Closes the front of a mower's equipment bay and carries the front of its removable sheet cover. Measure from the wall's front face, the floor's top and the centre plane.

- Floor: steel, ±385 mm wide.
- Hull sides, of 1.5 mm sheet, butt against the wall from behind. Their outer faces slope out from ±386.5 mm at the floor to ±442.5 mm at a height of 100 mm.
- Cover, inside: its top is 206 mm up at the wall and rises rearward at 20.3 degrees. Square to that slope, 45 degree shoulders run from ±357 mm at the top to ±442.5 mm, 85 mm lower, with bends of 48.5 mm radius.
- Five M6 cover screws, square to the slope, 152 mm apart about the centre, 20 mm up the slope from the wall. They're reached from outside only.
- Load on the cover here: 625 N downward.
- Rain and thrown grass; 150 a year.

One sheet can be both wall and screw ledge, so I cut it by laser from 1.9 mm DC01 and make a single bend. The wall is welded to the floor. Its outline follows the cover with 2 mm of gap at the lower corners and 1 mm round the shoulders, so the cover drops over it without rubbing. The rounded shoulders are cut as short straight facets.

The wall's slanting edges lie flush with the hull sides' outer faces, so the ends of the hull sides butt against it. With edges 2 mm further in, the wall would miss their 1.5 mm sheet, and a slit of about 0.2 mm would let water in. So the foot is ±386.5 mm wide, 1.5 mm past the floor at each end, and the lower corners lie 96 mm above the floor, at ±440.5 mm to clear the cover.

Along the top, a 42 mm flange leans back at the cover's 20.3 degrees and lies flat under it. It spans ±330 mm, which leaves 26 mm beyond the outer screws. Nobody can hold a nut inside, so five 8.7 mm holes take pressed-in M6 clinch nuts.

With 625 N at the screws, 20 mm from the wall, the bend sees 12.5 N m. Over 660 mm of 1.9 mm sheet that is 31 MPa, well within this soft steel.

The part in build123d (millimetres):

```python
"""Front bulkhead. x runs rearward and z up: the wall's front face is at x = 28, the floor's top at z = 370.28 and the centre plane at y = 0."""

import math
from build123d import *

SIDES = (-1, 1)
GA16 = 1.52
GA14 = 1.9
GA13 = 2.28
CLINCH = {4: (5.4, 7.9, 2), 6: (8.7, 11, 4)}  # self-clinching nuts: hole, body, height
RAIL_Y = 385
FLOOR_Z = 368
COVER_GAP = 1
FLOOR_TOP = FLOOR_Z + GA13
FRONT_WALL_X = 28
WALL_FLANGE = 42
WALL_TOP_Y = 330
HULL_KNEE_Z = 470
TOP_Z = 640
COVER_Y = 444
SHOULDER = 86
COVER_R = 50
SEAM_X = (83, 550)
NOSE_SLOPE = 20.3
MIDDLE_SLOPE = 5.1
SEAM_GAP = 0.25
COVER_SCREW_X, COVER_SCREW_PITCH = (46, 1002), 152


def sin(a):
    return math.sin(math.radians(a))


def cos(a):
    return math.cos(math.radians(a))


def tan(a):
    return math.tan(math.radians(a))


def grid(dx, dy, nx=2, ny=2):
    return [(dx * (i - (nx - 1) / 2), dy * (j - (ny - 1) / 2)) for i in range(nx) for j in range(ny)]


def sloped(x, z, slope):
    return Plane((x, 0, z), x_dir=(cos(slope), 0, sin(slope)), z_dir=(-sin(slope), 0, cos(slope)))


SEAM_Z = (TOP_Z - (SEAM_X[1] - SEAM_X[0]) * tan(MIDDLE_SLOPE), TOP_Z)
NOSE = sloped(SEAM_X[0], SEAM_Z[0], NOSE_SLOPE)
REAR = sloped(SEAM_X[1], TOP_Z, 0)
COVER_IN = COVER_Y - GA16
COVER_SCREWS = [top.location * Pos((x - top.origin.X) / top.x_dir.X, y, 0) for top, x in zip((NOSE, REAR), COVER_SCREW_X) for _, y in grid(0, COVER_SCREW_PITCH, 1, 5)]


def bore(d, places, depth=200):
    """Holes along the z of each place, as deep each way."""
    with Locations(*places):
        Cylinder(d / 2, 2 * depth, mode=Mode.SUBTRACT)


def folded(facets, bends, t, r, seams=(), relief=0):
    """Bent sheet. facets: the corners of each flat face, as if the bends were sharp; the metal lies behind the first,
    whose corners run anticlockwise. bends: pairs of facets, parent first. seams: pairs that meet at an open corner."""
    corners = {name: [Vector(p) for p in points] for name, points in facets.items()}
    normal = {name: sum((p.cross(q) for p, q in zip(ps, ps[1:] + ps[:1])), Vector()).normalized() for name, ps in corners.items()}

    def crease(a, b):
        axis = normal[a].cross(normal[b]).normalized()
        at = min(corners[b], key=lambda p: abs((p - corners[a][0]).dot(normal[a])))
        ways = [normal[k].cross(axis) for k in (a, b)]
        ways = [w if sum((p - at).dot(w) for p in corners[k]) > 0 else -w for k, w in zip((a, b), ways)]
        return axis, at, ways, 180 - ways[0].get_angle(ways[1])

    trims, folds = [], []
    for a, b in bends:
        axis, at, ways, angle = crease(a, b)
        if axis.cross(ways[0]).dot(normal[a]) * axis.cross(ways[1]).dot(normal[b]) > 0:
            normal[b] = -normal[b]
        radius = -(r + t) if ways[1].dot(normal[a]) < 0 else r
        starts = [at + w * abs(radius) * tan(angle / 2) for w in ways]
        trims += zip((a, b), starts, ways)
        folds.append((a, b, axis, starts, ways, angle, radius))
    for a, b in seams:
        _, at, ways, angle = crease(a, b)
        trims += [(k, at + w * (t * tan(angle / 2) + SEAM_GAP), w) for k, w in zip((a, b), ways)]
    for name, start, way in trims:
        kept = []
        for p, q in zip(corners[name], corners[name][1:] + corners[name][:1]):
            dp, dq = (p - start).dot(way), (q - start).dot(way)
            kept += [p] * (dp >= 0) + ([p + (q - p) * (dp / (dp - dq))] if dp * dq < 0 else [])
        corners[name] = kept
    solids = [Solid.extrude(Face(Wire.make_polygon(ps)), normal[name] * -t) for name, ps in corners.items()]
    for a, b, axis, starts, ways, angle, radius in folds:
        spans = [[(p - s).dot(axis) for p in corners[k] if abs((p - s).dot(w)) < 1e-6] for k, s, w in zip((a, b), starts, ways)]
        p, q = (starts[0] + axis * v for v in (max(map(min, spans)) + relief, min(map(max, spans)) - relief))
        edge = Face(Wire.make_polygon([p, q, q - normal[a] * t, p - normal[a] * t]))
        solids.append(Solid.revolve(edge, angle, Axis(p + normal[a] * radius, normal[a].cross(normal[b]))))
    add(solids[0].fuse(*solids[1:]).clean())


def bulkhead(x, top, half, way, screws):
    """A wall across the hull that follows the cover's shoulders, with a flange along x (that way) under its top."""
    inside = top.offset(-GA16)
    z = inside.origin.Z + (x - inside.origin.X) * top.x_dir.Z / top.x_dir.X
    setback, r = COVER_R * tan(22.5), COVER_R - GA16 - COVER_GAP
    bends = (((COVER_Y - COVER_R, -SHOULDER - setback), (22.5, 45)), ((COVER_Y - SHOULDER - setback, -COVER_R), (45, 67.5)))
    half = [*half, *[(y + r * cos(a), z + (w + GA16 + r * sin(a)) / top.x_dir.X) for (y, w), angles in bends for a in angles], (WALL_TOP_Y, z)]
    wall = [(x, -way * y, h) for y, h in half] + [(x, way * y, h) for y, h in half[::-1]]
    edge = [Vector(x, side * WALL_TOP_Y, z) for side in SIDES]
    folded({"wall": wall, "flange": edge + [p + top.x_dir * way * WALL_FLANGE for p in edge[::-1]]}, [("wall", "flange")], GA14, 2)
    bore(CLINCH[6][0], screws, 6)


# The slanting edges lie flush with the hull sides' outer faces, so that the hull sides butt against the wall
FOOT_Y, CORNER_Y = RAIL_Y + GA16, COVER_IN - 2 * COVER_GAP
CORNER_Z = FLOOR_TOP + (HULL_KNEE_Z - FLOOR_TOP) * (CORNER_Y - FOOT_Y) / (COVER_IN - FOOT_Y)


with BuildPart() as wall:
    bulkhead(FRONT_WALL_X, NOSE, [(FOOT_Y, FLOOR_TOP), (CORNER_Y, CORNER_Z)], 1, COVER_SCREWS[:5])

result = wall.part
```
